Each finger of a small gripper hangs from a palm, one left and one right: 4,000 a year, with no budget for moulds. Dimensions run forward from the rear face of the gripper's round plate, and outward from the axis of its M4 screw.

- Round plate: 6 mm thick, 33 mm across. A slot 6.4 mm wide runs in from its rim to 13.5 mm from the axis. The palm is fixed here.
- Finger pivots: two upright M2.5 pins, 21.5 mm forward, at 17 and 28 mm outward. The finger's links run above and below the palm.
- A nut carrier slides on the screw. It reaches back to 13.7 mm forward, and may run 1.5 mm further. It extends 12.5 mm outward.
- A link from the carrier sweeps past the inner pivot and needs everything beyond 3.5 mm from that pin, in front and inward.

A stalled grip loads each pin with about 90 N, or up to 175 N when only the finger's nose touches, mainly rearward and inward.

All the interfaces lie in one plane, so the palm can be a flat piece: 6 mm acrylic, laser-cut. The sheet fits the plate's 6.4 mm slot even at 5% over thickness.

A notch of the same width, 5.5 mm deep, clasps the plate, so the two lock as a cross lap that cement then fills. The grip pushes the palm rearward, and the notch's front edge takes that against the plate. But the push, 100 N a finger, also tips the palm: with the jaws shut on their noses it acts 7.6 mm outside the notch's floor, which makes 0.76 N m. A lug 3.1 mm deep behind the plate would bend at 79 MPa, above acrylic's 70 or so, and only the cement would save it. So the lug is 6 mm deep, with its rear edge 6.4 mm behind the plate's rear face; that brings the stress down to 21 MPa, and the cement is not the main load path.

The inner edge runs 2.8 mm from the axis, clear of the screw. It ends 12 mm forward, which leaves 1.7 mm behind the carrier at its rearmost position, more than the 1.5 mm it may overrun. From there the edge steps out to 13.5 mm to let the carrier pass.

The corner at the inner pin is rounded to 3.5 mm about that pin, so the swinging link clears it. Even 175 N on a 2.5 mm pin bears with only 12 MPa. The pivot holes are drilled 2.6 mm in a jig, for straight walls and true spacing.

CAD program (build123d, mm):

```python
"""Palm. x runs forward from 52 mm behind the round plate's rear face (DISC_X), y outward from the screw's axis."""

from build123d import *

BEAM_T = 8
PLATE_T = 2
WRIST_BEAM_X = 16
GRIP_PLATE_X = WRIST_BEAM_X + BEAM_T / 2
STANDOFF_L = 30
THICK = 6
DISC_X = GRIP_PLATE_X + PLATE_T + STANDOFF_L
NOTCH_R = 13.5
LAP_PLAY = 0.4  # takes the thickest sheet; two-part acrylic cement fills the cross lap
PALM_REAR, PALM_HEEL, PALM_SHOULDER, PALM_OUT, PALM_IN, PALM_LUG, PALM_R = 45.6, 19, 68, 33, 2.8, 8, 3.5  # the lug behind the plate is 6 mm deep, as the grip tips the palm
PALM_STEP = 64  # clear of the carrier when the pivots' play is taken up, so that the fingertips end the closing stroke
ROOT_X, ROOT_Y, LINK_GAP = 73.5, 17, 11
PIN_DRILL = 2.6


def palm_section():
    front, lap = ROOT_X + PALM_R, DISC_X + THICK
    with BuildSketch() as section:
        Polygon((lap, PALM_IN), (PALM_STEP, PALM_IN), (PALM_STEP, ROOT_Y - PALM_R), (front, ROOT_Y - PALM_R), (front, PALM_OUT), (PALM_SHOULDER, PALM_OUT), (PALM_REAR, PALM_HEEL),
                (PALM_REAR, PALM_LUG), (DISC_X - LAP_PLAY, PALM_LUG), (DISC_X - LAP_PLAY, NOTCH_R), (lap, NOTCH_R), align=None)
        fillet(section.vertices().group_by(Axis.X)[-1].sort_by(Axis.Y)[0], PALM_R)
        fillet(section.vertices().filter_by(lambda v: v.Y > PALM_HEEL - 0.1), 1)
    return section.sketch


with BuildPart() as part:
    extrude(palm_section(), amount=THICK / 2, both=True)
    with Locations((ROOT_X, ROOT_Y), (ROOT_X, ROOT_Y + LINK_GAP)):
        Hole(PIN_DRILL / 2)

result = part.part
```
